This is the larger half of a clamp that holds a drone's 20 x 20 mm arm in the hub. Take the hub's centre and the top plate's inner face as datums. The arm's axis is 17.5 mm from the plate at radius 118 mm and moves away from it inward at 6°. The other half of the clamp begins 25 mm from the plate. Hexagonal posts, 5 mm across flats, stand at radius 111 mm on both sides and, on most arms, at 84 mm on one (the right, looking outward with the plate underneath), all 14.5 mm off the centre line; they must not turn while they are screwed down. M3 clamp screws pass at 97.5 mm, equally far off, and pull 420 N each. The plate has 3.4 mm locating holes at radius 84 mm opposite the single post, and at 104 mm on the post's side. The arm has a 4 mm hole at radius 84 mm. Thrust puts 5.4 N m on the clamp, outdoors. 1,200 a year.

A sloping seat, post bores and locating features in one piece call for a moulding, here in PA6-GF30. The block is 41 mm long, so the screws' 840 N keeps it shut up to 840 x 41 / 6 = 5.7 N m, just above the load while the screws are freshly tightened. Nylon creeps, and once they have lost 6% of their pull, one end of the clamp starts to gape at full thrust. The arm still doesn't tip out: that takes 840 x 41 / 2 = 17 N m, or 8.6 N m with half the pull left. The block is 24.5 mm high and leaves a 0.5 mm slit, so the screws close on the tube and not on the other half.

The seat is 20.3 mm wide at its floor and opens with 1° of draft. A 3.7 mm peg rises 2 mm into the arm's hole, to set its radius and stop it sliding out. Hexagon bores of 5.2 mm keep the posts from turning, and two 3.1 mm pips locate the block on the plate.

Pockets from both faces core out the thick parts. Those behind the seat are 8.5, 7 and 6 mm deep to follow its slope, and leave a floor of 1.7 to 3.5 mm.

The part in CadQuery (millimetres):

```python
"""Arm saddle."""

from math import cos, radians, sin, tan
import cadquery as cq

DIHEDRAL = 6  # the arms rise toward their tips in flight
RIM_R = 118  # centre to the end of a plate's lobe
HUB_GAP = 35
M3_CLEAR = 3.4
POST_AF = 5
POST_LEAD = 0.3
TUBE = 20  # the arm's outside width and height
ARM_WALL = 1
PEG_HOLE = 4  # in the arm's wall toward the top plate, for the saddle's peg
LOBE_W = 38
SADDLE_BOLT_R = (84, 111)
SADDLE_BOLT_SPAN = 29
SADDLE_L, SADDLE_R = 41, 1.5
SEAT_W, SEAT_LEAD = TUBE + 0.3, 0.5
CAP_H, SLIT = 10, 0.5
SADDLE_H = HUB_GAP - CAP_H - SLIT
ROOT_R, CLAMP_R = SADDLE_BOLT_R[0], RIM_R - SADDLE_L / 2
POST_SEAT = POST_AF + 0.2
PEG_D, PEG_H = PEG_HOLE - 0.3, 2  # it sets the arm's radius and keeps it from sliding out
PIP_D, PIP_H, PIP_R = M3_CLEAR - 0.3, 1.6, 104  # pips locate saddle and cap in holes of the plates
WALL, RIB, DRAFT = 2, 1.2, 1
END_CELL, FLANK_CELL, CELL_R, FLOOR_R = 9, 4.4, 1, 0.5
MID_CELL = SADDLE_L - 2 * (WALL + END_CELL + RIB)
CELL_ROWS = ((RIM_R - SADDLE_L + WALL + END_CELL / 2, END_CELL), (CLAMP_R, MID_CELL),  # radius and length, from the root outward
             (RIM_R - WALL - END_CELL / 2, END_CELL))
SEAT_CELLS = (8.5, 7, 6)
SADDLE_HOLES = [(r, side * SADDLE_BOLT_SPAN / 2) for r in SADDLE_BOLT_R for side in (-1, 1)]
THIRD_POST, CAP_PIP, *RIM_POSTS = SADDLE_HOLES
SADDLE_PIPS = [CAP_PIP, (PIP_R, -SADDLE_BOLT_SPAN / 2)]
CLAMP_HOLES = [(CLAMP_R, side * SADDLE_BOLT_SPAN / 2) for side in (-1, 1)]


def rounded(length, width, radius):
    return cq.Sketch().rect(length, width).vertices().fillet(radius)


def cone(across, high):
    """A drafted round, standing on z = 0."""
    return cq.Workplane(obj=cq.Solid.makeCone(across / 2, across / 2 - high * tan(radians(DRAFT / 2)), high))


def cell(length, width, depth):
    """A drafted pocket with a rounded floor, open at z = 0."""
    return (
        cq.Workplane("XY")
        .placeSketch(rounded(length, width, CELL_R))
        .extrude(depth, taper=DRAFT / 2)
        .faces(">Z").edges().fillet(FLOOR_R)
    )


def pin(across, high):
    """A drafted peg or pip with a lead-in, standing on z = 0."""
    return cone(across, high).faces(">Z").edges().chamfer(SEAT_LEAD)


def clamp_block(height):
    """The outside of the saddle, rising from its plate at z = 0. x is the hub's radius."""
    block = (
        cq.Workplane("XY", origin=(CLAMP_R, 0, 0))
        .placeSketch(rounded(SADDLE_L, LOBE_W, SADDLE_R))
        .extrude(height, taper=DRAFT)
    )

    # Sloping seat for the 20 x 20 tube
    tilt = radians(DIHEDRAL)
    axis = cq.Plane(origin=(RIM_R, 0, HUB_GAP / 2), xDir=(0, 1, 0), normal=(cos(tilt), 0, -sin(tilt)))
    top = SEAT_W / 2 + HUB_GAP * tan(radians(DRAFT))
    seat = (
        cq.Workplane(axis)
        .polyline([(-SEAT_W / 2, -TUBE / 2), (SEAT_W / 2, -TUBE / 2), (top, HUB_GAP - TUBE / 2),
                   (-top, HUB_GAP - TUBE / 2)])
        .close()
        .extrude(2 * SADDLE_L, both=True)
    )
    block = block.cut(seat)
    mouth = cq.selectors.BoxSelector((RIM_R - SADDLE_L, -top - 1, height - 0.01), (RIM_R, top + 1, height + 0.01))
    block = block.edges(mouth).chamfer(SEAT_LEAD)

    # Hexagon bores keep the posts from turning, and widen toward the slit
    across_flats = POST_SEAT + 2 * height * tan(radians(DRAFT / 2))
    bores = (
        cq.Workplane("XY", origin=(0, 0, height))
        .pushPoints([THIRD_POST, *RIM_POSTS])
        .polygon(6, across_flats / cos(radians(30)))
        .extrude(-height, taper=DRAFT / 2)
    )
    block = block.cut(bores)
    rims = [edge for face in block.faces(">Z").vals() for wire in face.innerWires() for edge in wire.Edges()]
    block = block.newObject(rims).chamfer(POST_LEAD)

    # The rest of the flanks is cored from the slit
    cells = [(x, y, MID_CELL) for x, y in CLAMP_HOLES]
    cells.append((CELL_ROWS[0][0], CAP_PIP[1], END_CELL))
    for x, y, length in cells:
        pocket = cell(length, FLANK_CELL, height - WALL).rotate((0, 0, 0), (1, 0, 0), 180)
        block = block.cut(pocket.translate((x, y, height)))
    return block


def saddle_block():
    floor = HUB_GAP / 2 + (RIM_R - ROOT_R) * tan(radians(DIHEDRAL)) - TUBE / 2 / cos(radians(DIHEDRAL))
    peg = pin(PEG_D, PEG_H + ARM_WALL).translate((ROOT_R, 0, floor - ARM_WALL))
    return clamp_block(SADDLE_H).union(peg)


half = saddle_block()
for (x, length), deep in zip(CELL_ROWS, SEAT_CELLS):
    half = half.cut(cell(length, SEAT_W, deep).translate((x, 0, 0)))
for x, y in CLAMP_HOLES:
    half = half.cut(cone(M3_CLEAR, WALL).translate((x, y, 0)))
pip = pin(PIP_D, PIP_H).rotate((0, 0, 0), (1, 0, 0), 180)
for x, y in SADDLE_PIPS:
    half = half.union(pip.translate((x, y, 0)))

result = half
```
